A food grinder needs the spinning floor of its chamber, which carries two loose grinding lugs and lets only water and fine pieces past its edge. It turns at 2,600 rpm inside a fixed ring of 125 mm bore with 4 mm wide slots, and the gap must stay between 0.5 and 1.5 mm. From the shaft's axis, the neighbours are a 15 mm shaft with two flats 10 mm apart, and two 6 mm rivets at 37 mm radius on a line parallel to the flats. The rivets also clamp a drive bar under this part, 4 mm thick, 24 mm wide and 98 mm long with round ends. A jam brings 10 N m. Everything is wet, salty and greasy; 30,000 are needed a year.

The part must be flat, hard to corrode and cheap, so it is stamped from 2 mm stainless 304. The drive bar below gives it stiffness, so it needs no more thickness.

A diameter of 123 mm leaves 1 mm to the ring all round. Thirty-six half-round notches, 2 mm deep, break the rim and shear what enters the ring's slots.

The centre hole is a double D, 15.15 mm across and 10.15 mm over the flats, so the disc is driven directly as well as through the rivets. If the rivets took the whole 10 N m, each would carry 10 / (2 x 0.037) = 135 N, only 11 MPa on a 6 x 2 mm bearing. Their holes are 6.2 mm.

Twelve 4 mm drain holes lie at 51 mm radius, turned 15 degrees from the rivet line and clear of the bar. Holes and notches are punched before the disc is blanked.

The model, in CadQuery:

```python
"""Turntable."""

import cadquery as cq

SHAFT_D = 15
SHAFT_FLATS = 10
PLATE_D, PLATE_T = 123, 2
NOTCHES, NOTCH_D, DRAINS, DRAIN_D, DRAIN_R = 36, 4, 12, 4, 51
KEYHOLE_PLAY = 0.15
RIVET_R = 37
RIVET_HOLE = 6.2


def keyed_holes():
    """The double-D hole for the shaft and the two rivet holes."""
    flats = (
        cq.Workplane("XY")
        .rect(2 * SHAFT_D, SHAFT_FLATS + KEYHOLE_PLAY)
        .extrude(PLATE_T)
    )
    rivets = (
        cq.Workplane("XY")
        .polarArray(RIVET_R, 0, 360, 2)
        .circle(RIVET_HOLE / 2)
        .extrude(PLATE_T)
    )
    return (
        cq.Workplane("XY")
        .circle((SHAFT_D + KEYHOLE_PLAY) / 2)
        .extrude(PLATE_T)
        .intersect(flats)
        .union(rivets)
    )


notches = (
    cq.Workplane("XY")
    .polarArray(PLATE_D / 2, 0, 360, NOTCHES)
    .circle(NOTCH_D / 2)
    .extrude(PLATE_T)
)
drains = (
    cq.Workplane("XY")
    .polarArray(DRAIN_R, 180 / DRAINS, 360, DRAINS)
    .circle(DRAIN_D / 2)
    .extrude(PLATE_T)
)

plate = (
    cq.Workplane("XY")
    .circle(PLATE_D / 2)
    .extrude(PLATE_T)
    .cut(notches)
    .cut(drains)
    .cut(keyed_holes())
)

result = plate
```
